- One of the two toothed halves that carry the flux in a stepper's rotor, on either side of a ring magnet (Ø25, bore 8.5, 1.5 mm thick).
- Stator: bore Ø35 and 18.5 mm long, with teeth at a 7.2° pitch. The air gap should be 0.05 to 0.07 mm, since torque falls quickly as it grows.
- Together, 50 rotor teeth make 200 steps a turn. The second half must stand half a tooth pitch, 3.6°, from the first.
- Shaft seat: Ø8.22, non-magnetic.
- Both halves and the magnet share 14.5 mm of length.
- 0.55 N·m between them, up to 750 rpm, 80 °C.
- 20,000 a year.

The flux in the teeth changes with every step, so I build the half from 0.5 mm sheets of electrical steel, stamped and interlocked in the die. Thirteen sheets make 6.5 mm, and two halves with the magnet fill the 14.5 mm.

The outside is Ø34.88, which leaves 0.06 mm of air all round. Stamping can't hold that, so the rim gets stock and is ground after pressing, with the rotor turning on its own journals. The bore is ground to 8.2 mm beforehand, for a 0.02 mm press fit.

Fifty slots, 1.3 mm wide and 0.8 mm deep with round floors, leave teeth about 0.9 mm wide at the rim.

Two Ø2 holes on an 18 mm circle set the half-pitch offset. They stand 1.8° off a tooth's middle, so a stack turned over on the same two pins comes out 3.6° on. One stamping thus serves both halves.

The part in build123d (millimetres):

```python
"""Rotor stack."""

from build123d import *

ROTOR_TEETH = 50
BORE, AIR_GAP, TOOTH_GAP, TOOTH_DEPTH = 35, 0.06, 1.3, 0.8
ROTOR_STACK_H = 6.5
ROTOR_BORE = 8.2
INDEX_D, INDEX_CIRCLE = 2, 18
ROTOR_D = BORE - 2 * AIR_GAP
outside = ROTOR_D
bore = ROTOR_BORE

with BuildPart() as stack:
    with BuildSketch():
        Circle(outside / 2)
        Circle(bore / 2, mode=Mode.SUBTRACT)
        with PolarLocations(ROTOR_D / 2, ROTOR_TEETH, start_angle=180 / ROTOR_TEETH):
            SlotOverall(2 * TOOTH_DEPTH, TOOTH_GAP, mode=Mode.SUBTRACT)
        with PolarLocations(INDEX_CIRCLE / 2, 2, start_angle=90 / ROTOR_TEETH):  # for the press's pins: a stack turned over on them is half a tooth on
            Circle(INDEX_D / 2, mode=Mode.SUBTRACT)
    extrude(amount=ROTOR_STACK_H)

result = stack.part
```
